Heated barrel for a handheld rubber extruder: 120 C, 100 bar, its cord inlet kept cooler. Light, please; 1,000 a year. Stations run back from the front face, angles anticlockwise from behind, 90° up.

- Front cap: 19.9 mm spigot, 7 deep; M5 bolts at radius 17.5, 30/120/210/300°.
- Steel liner: 20.06 mm, 7.2 to 165.2; 13 mm port at 141, 111°, offset 1 mm towards 21°.
- Screw bush: 20 mm, 168.5 to 188.5.
- Thrust flange: 27 mm, turning from 189; behind it the thrust bearing, 28 mm, 194 to 203.
- Neck: seats at 198, 46.05 mm socket; M5 screws at radius 18.5, 30/150/270°, together 2 kN.
- Two heaters 8 x 80 and fuse 7.5 x 80, their leads in 6.5 mm ceramic bushes, 5 long; thermostat bulb 6 x 80 on a 1.5 mm tube. Leads leave at 88 to 118, 200 to 240°.
- Cover: 49.6 mm bore, over 3 mm felt; 6 mm weep hole at 166.85, 315°; M4 screws through 4 mm spacers at 80° (5, 185) and 270° (135, 175).
- M3 earth screw.

The barrel has to spread heat at the front and hold it back at the inlet. Aluminium 6061-T6 conducts well and weighs about a third of steel. It is turned, then drilled and milled.

- **Head, 42 mm.** The heaters lie at radius 15.5, with 1.5 mm of metal on their inner and outer sides.
- **Waist, 23 mm.** Its 1.5 mm wall slows heat towards the cord, and the leads turn out there. The screw's thrust alone puts 2,000 N / 101 mm2 = 20 MPa on it.
- **Bore, 20 mm.** It grips the liner by 0.06 mm.
- **Bulb slit, 3 mm.** The bulb goes in from the front, tube end first, and the tube rides in the slit.
- **Rear, 46 mm.** The neck's M5 threads keep 1.75 mm to the 28.5 mm thrust seat and 2 mm to the outside. The cover clears it by 1.8 mm.
- **Flat at radius 19.** It leaves 5.8 mm under the cover for the leads, and seats the earth screw.

The model, in build123d:

```python
"""Barrel. The waist lets the leads out and keeps the feed zone cooler than the head."""

from math import cos, radians, sin, tan
from build123d import *

X_BARREL = 63
X_FEED = 204
PITCH = {3: 0.5, 4: 0.7, 5: 0.8, 10: 1.5}
CAP_SPIGOT_L = 7
CAP_BOLT_R, CAP_BOLTS = 17.5, (30, 120, 210, 300)
BARREL_BORE, BARREL_L, FLANGE_D, FLANGE_L, HEAD_D, HEAD_Z, HEAD_L, WAIST_D, WAIST_END, REAR_D = 20, 198, 44, 12, 42, 15, 84, 23, 122, 46
LINER_Z = CAP_SPIGOT_L + 0.2
LINER_L = 158
POCKET_R, HEATER_D, HEATER_L, HEATERS, LEAD_HOLE, POCKET_PLAY = 15.5, 8, 80, (165, 345), 7.2, 0.5
FUSE_D, FUSE_AT, FUSE_HOLE = 7.5, 272, 7.1  # pocket for the thermal fuse
BULB_AT = 238
BULB_POCKET = 6.8
BULB_SLIT = 3
FLAT_AT, FLAT_R, EARTH_Z, BARREL_EARTH_THREAD = 210, 19, 140, 6  # the leads lie on this flat while the cover slides on; it seats the earth screw
SPACER_D = 8
SPACER_L = 4
SPACER_R = 20.5
SPACER_PLAY = 0.2
FEED_AT, FEED_PORT, FEED_NIP = 111, 13, 1  # the port is in line with the feed tube, widened to the side where the flight runs in
BUSH_L = 20
THRUST_SEAT = 28.5
SEAT_DEEP, NECK_BOLT_R, NECK_BOLTS, BOLT_THREAD, COVER_THREAD, COVER_DRILL = 9.5, 18.5, (30, 150, 270), 12, 7.6, 8.7
BUSH_Z = BARREL_L - SEAT_DEEP - BUSH_L
WEEP_D, WEEP = 4, (315, (LINER_Z + LINER_L + BUSH_Z) / 2)  # rubber that creeps back leaves here, ahead of the bush
COVER_SCREWS = [(80, 5), (80, 185), (270, 135), (270, 175)]  # angle and station
UP = (Align.CENTER, Align.CENTER, Align.MIN)
CUT = Mode.SUBTRACT


def polar(r, angle, x=0):
    return x + r * cos(radians(angle)), r * sin(radians(angle))


def rod(d, z0, z1, at=((0, 0),), mode=Mode.ADD, draft=0):
    """Cylinders from z0 to z1 in the part being built; with draft they narrow from z0 on."""
    with Locations(*[Location((x, y, z0), (180 * (z1 < z0), 0, 0)) for x, y in at]):
        if draft:
            Cone(d / 2, d / 2 - abs(z1 - z0) * tan(radians(draft)), abs(z1 - z0), align=UP, mode=mode)
        else:
            Cylinder(d / 2, abs(z1 - z0), align=UP, mode=mode)


def block(x0, x1, y0, y1, z0, z1, mode=Mode.ADD):
    with Locations(((x0 + x1) / 2, (y0 + y1) / 2, (z0 + z1) / 2)):
        Box(abs(x1 - x0), abs(y1 - y0), abs(z1 - z0), mode=mode)


def outline_of(profile):
    """The half section through (diameter, z) corners; a third size rounds its corner."""
    with BuildSketch() as half:
        Polygon(*[(d / 2, z) for d, z, *_ in profile], align=None)
        for d, z, r in (corner for corner in profile if len(corner) > 2):
            fillet(half.vertices().sort_by_distance((d / 2, z))[0], r)
    return half.sketch


def turned(profile):
    with BuildPart() as body:
        with BuildSketch(Plane.XZ):
            add(outline_of(profile))
        revolve()
    return body.part


def drilled(d, depth, tap=0, tapped=0):
    """A blind hole from the origin along z, with the drill's point, and its thread at the major diameter."""
    mouth = [(tap, 0), (tap, tapped), (d, tapped)] if tap else [(d, 0)]
    return turned([(0, 0), *mouth, (d, depth), (0, depth + 0.3 * d)])


def tapped(m, depth):
    return drilled(m - PITCH[m], depth + 3 * PITCH[m], m, depth)


def radial(r, angle, z, x=0):
    """A place at radius r, its z pointing in at the axis."""
    return Plane((*polar(r, angle, x), z), x_dir=(0, 0, 1), z_dir=(*polar(-1, angle), 0))


BARREL_FRONT = [(FLANGE_D - 1, 0), (FLANGE_D, 0.5), (FLANGE_D, FLANGE_L), (HEAD_D, HEAD_Z), (HEAD_D, HEAD_L)]
BARREL_REAR = [(REAR_D, WAIST_END), (REAR_D, BARREL_L - 0.5), (REAR_D - 1, BARREL_L)]
BARREL_SEAT = [(THRUST_SEAT, BARREL_L), (THRUST_SEAT, BARREL_L - SEAT_DEEP), (BARREL_BORE + 1, BARREL_L - SEAT_DEEP), (BARREL_BORE, BARREL_L - SEAT_DEEP - 1)]
POCKETS, POCKET_L = [*[(a, HEATER_D, LEAD_HOLE) for a in HEATERS], (FUSE_AT, FUSE_D, FUSE_HOLE)], HEATER_L + 2 * POCKET_PLAY


def feed_port(r, x):
    """The port's mouth at radius r, in a piece whose front is x behind the nozzle's tip; X_FEED counts from that tip too."""
    return radial(r, FEED_AT, X_FEED - x).shift_origin(Vector(*polar(r, FEED_AT), X_FEED - x) + Vector(polar(FEED_NIP, FEED_AT - 90)))


with BuildPart() as barrel:
    add(turned([(BARREL_BORE, 0), *BARREL_FRONT, (WAIST_D, HEAD_L), (WAIST_D, WAIST_END), *BARREL_REAR, *BARREL_SEAT]))
    for angle, d, lead_hole in POCKETS:
        rod(d, 0, POCKET_L, [polar(POCKET_R, angle)], CUT)
        rod(lead_hole, 0, HEAD_L, [polar(POCKET_R, angle)], CUT)
    with Locations(polar(POCKET_R, BULB_AT)):
        add(drilled(BULB_POCKET, POCKET_L), mode=CUT)
    with Locations(Rot(0, 0, BULB_AT)):  # the bulb goes in tail first, its tube riding in this slit
        block(POCKET_R - 1, FLANGE_D, -BULB_SLIT / 2, BULB_SLIT / 2, 0, HEAD_L, CUT)
    with Locations(Rot(0, 0, FLAT_AT)):
        block(FLAT_R, REAR_D, -REAR_D, REAR_D, WAIST_END, BARREL_L, CUT)
    with Locations(*[polar(CAP_BOLT_R, a) for a in CAP_BOLTS], *[Location((*polar(NECK_BOLT_R, a), BARREL_L), (180, 0, 0)) for a in NECK_BOLTS]):
        add(tapped(5, BOLT_THREAD), mode=CUT)
    with Locations(*[radial(SPACER_R, *place) for place in COVER_SCREWS]):
        rod(SPACER_D + SPACER_PLAY, 0, -SPACER_L, mode=CUT)
        add(drilled(4 - PITCH[4], COVER_DRILL, 4, COVER_THREAD), mode=CUT)
    with Locations(radial(FLAT_R, FLAT_AT, EARTH_Z)):
        add(tapped(3, BARREL_EARTH_THREAD), mode=CUT)
    for d, place in (FEED_PORT, feed_port(REAR_D / 2, X_BARREL)), (WEEP_D, radial(REAR_D / 2, *WEEP)):
        with Locations(place):
            rod(d, 0, REAR_D / 2, mode=CUT)

result = barrel.part
```
